The clear acrylic dome at an underwater vehicle's bow is pressed onto a rubber face seal. Something has to spread the screws' force over its rim.

Given, all on the dome's axis:
- The dome's rim is 168 mm across and 4 mm thick; above it the dome rises with a diameter of 140 mm.
- Eight M3 socket screws, 14 mm long, on a 160 mm circle. They pass 3.4 mm holes in the rim and enter 8 mm of thread in the flange right below it.
- The seal pushes back with about 1,000 N in all and is squeezed by 0.6 mm. The rim must not lift noticeably between screws.
- The acrylic must not be scratched or pinched where it rises.

Service is in fresh water down to 20 m. Two are needed a year.

Screw heads straight on acrylic would load eight small spots and invite cracks. A flat metal ring spreads the force, and laser-cut 6061-T6 needs no tooling. It is anodised for the water.

Laser cutting leaves sharp edges with burrs on them. These would scratch the dome as the ring slips over it, and dig into the rim under the screws. So all edges are broken by 0.3 mm on both faces before anodising: outside, bore and screw holes.

The outside follows the rim at 168 mm. The bore is 143 mm, which leaves 1.5 mm all round the dome, so the ring never bears on its foot.

The thickness is 3.04 mm. Between two screws, 61 mm apart, the ring is a beam 12.5 mm wide under 125 N. With its ends held it bends by 0.04 mm, little beside the seal's 0.6 mm. The screws still have 7 mm left for the flange's thread.

Eight 3.4 mm holes on the 160 mm circle match the rim.

The part in build123d (millimetres):

```python
"""Dome ring."""

import math
from build123d import *

CLEAR = {2.2: 2.6, 2.5: 2.7, 2.9: 3.2, 3: 3.4, 4: 4.5, 4.2: 4.5, 5: 5.5}
LIP_D = 168
CAP_PCD = 160
CAP_SCREWS = 8
RING_BORE, RING_T = 143, 3.04
RING_EDGE = 0.3  # all cut edges are broken before anodising, to spare the acrylic
UP = (Align.CENTER, Align.CENTER, Align.MIN)


def circle_of(d, count, first=0):
    return [(d / 2 * math.cos(a), d / 2 * math.sin(a)) for a in (math.radians(first + 360 * k / count) for k in range(count))]


CAP_HOLES = circle_of(CAP_PCD, CAP_SCREWS, 180 / CAP_SCREWS)

with BuildPart() as ring:
    Cylinder(LIP_D / 2, RING_T, align=UP)
    Hole(RING_BORE / 2)
    with Locations(*CAP_HOLES):
        Hole(CLEAR[3] / 2)
    chamfer(ring.edges().filter_by(GeomType.CIRCLE), RING_EDGE)

result = ring.part
```
